Fitters strike this knob with a mallet to free a locked welding clamp, passing about 750 N into the pin below it. Taking the pin's shoulder as datum, a 6.03 mm peg rises 3.8 mm from a 7.9 mm stem; when the pin is down, that shoulder is level with the head's flat aluminium top, where the stem leaves an 8 mm hole and the knob must stop the pin against its return spring. The flat reaches only 9.5 mm to each side of the pin's axis, the place is exposed to weld spatter, and 2,000 are needed a year.

It is a plain ring, because it has only two jobs: to take the blow and to stop on the head. A 14 mm outside diameter covers the 8 mm hole with a 3 mm rim all round, and stays 2.5 mm inside the edge of the flat.

The 6 mm bore presses onto the 6.03 mm peg. The blow goes through the stem's shoulder and not through the press fit: between the bore's 0.3 mm chamfer and the stem's edge there are about 15 mm² of contact, or 50 MPa at 750 N. At 3.8 mm thick the ring ends level with the peg, so the mallet meets one flat face.

It is turned from free-cutting bar, chamfered 0.3 mm on every edge, and zinc plated against rust.

The part in build123d (millimetres):

```python
"""Release knob."""

from build123d import *

KNOB_D, KNOB_L = 14, 3.8
PEG_D = 6


def outline(corners):
    """A flat face through corners (u, v) or (u, v, radius)."""
    face = Face(Wire.make_polygon([c[:2] for c in corners]))
    for u, v, radius in (c for c in corners if len(c) == 3):
        face = face.fillet_2d(radius, [face.vertices().sort_by_distance((u, v, 0))[0]])
    return face if face.normal_at().Z > 0 else -face


def turned(corners, mode=Mode.ADD):
    """A profile (radius, z), revolved about z."""
    return revolve(Plane.XZ * outline(corners), Axis.Z, mode=mode)


def ring_profile(bore, outside, length, lead=0.3):
    a, b = bore / 2, outside / 2
    return [(a + lead, 0), (b - lead, 0), (b, lead), (b, length - lead), (b - lead, length), (a + lead, length), (a, length - lead), (a, lead)]


bore = PEG_D
outside = KNOB_D
length = KNOB_L
lead = 0.3

with BuildPart() as ring:
    turned(ring_profile(bore, outside, length, lead))

result = ring.part
```
